The upper jaw of a phone holder slides against a spring and grips the phone's edge. Heights are from the bed on which the phone lies; lengths are from the jaw's gripping face when shut, positive as it opens.

- Phone: up to 9 mm thick. It must not lift out.
- Rubber pad for the gripping face: 26 × 8.5 × 1.0 mm.
- The bed has a notch 37.0 mm wide for the jaw, starting at 0.
- Under the bed, the room is from -1.1 to -5.4 mm high. Guide ribs 16.5 mm apart run from -0.5 to -28.2 mm; screw bosses leave 23.9 mm between them. Behind the spring, a screw post on the centre line reaches to -53.8 mm.
- Compression spring, 4.0 mm across, between a fixed rib at -2.5 mm and the jaw at -51.2 mm. It pulls the jaw shut with 3 to 7.7 N.
- Travel 23 mm, with a stop.
- The mould may have two slides. 100,000 a year.

A compression spring can only pull the jaw shut if the jaw reaches past it. So a tongue 16.2 mm wide and 4.1 mm high runs under the bed, with a slot 4.2 mm wide for the spring and its fixed rib. The spring pushes on a 2 mm bar that closes the slot at the far end. At 7.7 N that bar sees about 3 MPa.

The bar is 20 mm wide, more than the guide ribs are apart. Its shoulders meet the ends of the ribs after 23 mm, and that is the stop.

The head is 36.6 mm wide and rises 12.5 mm above the bed. Its lip hooks 2.1 mm over in the middle, 1.1 mm beyond the rubber pad, with 10.2 mm beneath it. A 9 mm phone goes under and cannot lift out.

ABS, gated at the end of the tongue. The head is hollow with walls of about 1.2 mm, and the tongue's two rails are grooved, to avoid thick sections. Two slides form the throat under the lip.

The model, in CadQuery:

```python
"""Phone jaw, drawn shut. The bed is at z = 8.0 and the gripping face at y = 30.7; the jaw opens toward +y."""

import math
import cadquery as cq

RIB_DRAFT = 0.6  # ribs, bosses and core pins
WALL = 1.1  # thickness of the bed, and of the tongue over its pockets
PLAY = 0.2  # running fit between mouldings, on the diameter
REMOTE_FACE = 8.0
CHANNEL_Z = 1.5
HOLDER_Y = (-39.3, 38.5)
JAW_Y = 30.7
JAW_HALF = 18.3
JAW_TOP = 20.5
JAW_HOOK = 2.3
JAW_HOOK_Z = (18.2, 19.0)
JAW_SPRING_Y = (-20.5, 28.2)
JAW_SPRING_D = 4.0


def tan(degrees):
    return math.tan(math.radians(degrees))


def prism(x0, x1, y0, y1, z0, z1, draft):
    """True to the rectangle at z0; toward z1 the walls lean in by draft, or out if it is negative."""
    width, length = x1 - x0, y1 - y0
    shrink = 2 * abs(z1 - z0) * tan(draft)
    return (
        cq.Workplane("XY", origin=((x0 + x1) / 2, (y0 + y1) / 2, z0))
        .rect(width, length)
        .workplane(offset=z1 - z0)
        .rect(width - shrink, length - shrink)
        .loft(ruled=True)
    )


def head(front, lean, z, inset):
    """The rounded outline of the head at height z, moved inward by inset."""
    back = HOLDER_Y[1] - lean
    return (
        cq.Sketch()
        .rect(2 * (JAW_HALF - inset), back - front - 2 * inset)
        .vertices()
        .fillet(max(1.5 - inset, 0.2))
        .moved(cq.Location(cq.Vector(0, (front + back) / 2, z)))
    )


def jaw_throat(floor):
    """The room under the lip of the jaw, widening from the middle to both sides."""
    tip = JAW_Y - JAW_HOOK - 0.3
    slope = (JAW_HOOK_Z[1] - JAW_HOOK_Z[0]) / (JAW_Y - tip)
    grow = 30 * tan(RIB_DRAFT)
    rise = grow * math.hypot(1, slope)
    return (
        cq.Workplane("YZ")
        .polyline([(JAW_Y, floor), (tip, floor), (tip, JAW_HOOK_Z[1]), (JAW_Y, JAW_HOOK_Z[0])])
        .close()
        .workplane(offset=30)
        .polyline([
            (JAW_Y + grow, floor),
            (tip, floor),
            (tip, JAW_HOOK_Z[1] + rise),
            (JAW_Y + grow, JAW_HOOK_Z[0] + rise - slope * grow),
        ])
        .close()
        .loft(ruled=True)
        .mirror("YZ", union=True)
    )


low, high, tail = CHANNEL_Z + 1.2, REMOTE_FACE - WALL - 0.1, JAW_SPRING_Y[0]
lip, lean = JAW_Y - JAW_HOOK, 2.6

jaw = (
    cq.Workplane("XY")
    .placeSketch(
        head(lip, 0, low, 0),
        head(lip, 0, REMOTE_FACE, 0.06),
        head(lip, lean, JAW_TOP, 0.2),
    )
    .loft(ruled=True)
    .cut(jaw_throat(low - 1))
)

# The tongue, with a crossbar at its tail
tongue = prism(-8.1, 8.1, tail - 1, JAW_Y + 0.8, low, high, RIB_DRAFT).union(
    prism(-10, 10, tail - 2, tail, low, high, RIB_DRAFT)
)
jaw = jaw.union(tongue)

# The hollow of the head from below, and the recess in its top
hollow = (
    cq.Workplane("XY")
    .placeSketch(
        head(JAW_Y, 0, low, 1.2),
        head(JAW_Y, 0, REMOTE_FACE, 1.26),
        head(JAW_Y, 0.85 * lean, JAW_TOP - 1.9, 1.38),
    )
    .loft(ruled=True)
)
recess = cq.Workplane("XY").placeSketch(head(lip, lean, JAW_TOP, 1.3)).extrude(-0.6)
jaw = jaw.cut(hollow).cut(recess)

# The spring's slot, and the pockets from below beside its end
half = (JAW_SPRING_D + PLAY) / 2
slot = prism(-half, half, tail, JAW_Y - 0.3, high, CHANNEL_Z, -RIB_DRAFT)
end_pocket = prism(3.2, 6.8, lip, JAW_Y - 0.3, REMOTE_FACE - 2 * WALL - 0.1, CHANNEL_Z, -RIB_DRAFT)
jaw = jaw.cut(slot).cut(end_pocket).cut(end_pocket.mirror("YZ"))

# The long pockets from above
long_pocket = prism(3.2, 6.8, tail, lip - 1.2, low + 1.1, high + 0.1, -RIB_DRAFT)
jaw = jaw.cut(long_pocket).cut(long_pocket.mirror("YZ"))

result = jaw
```
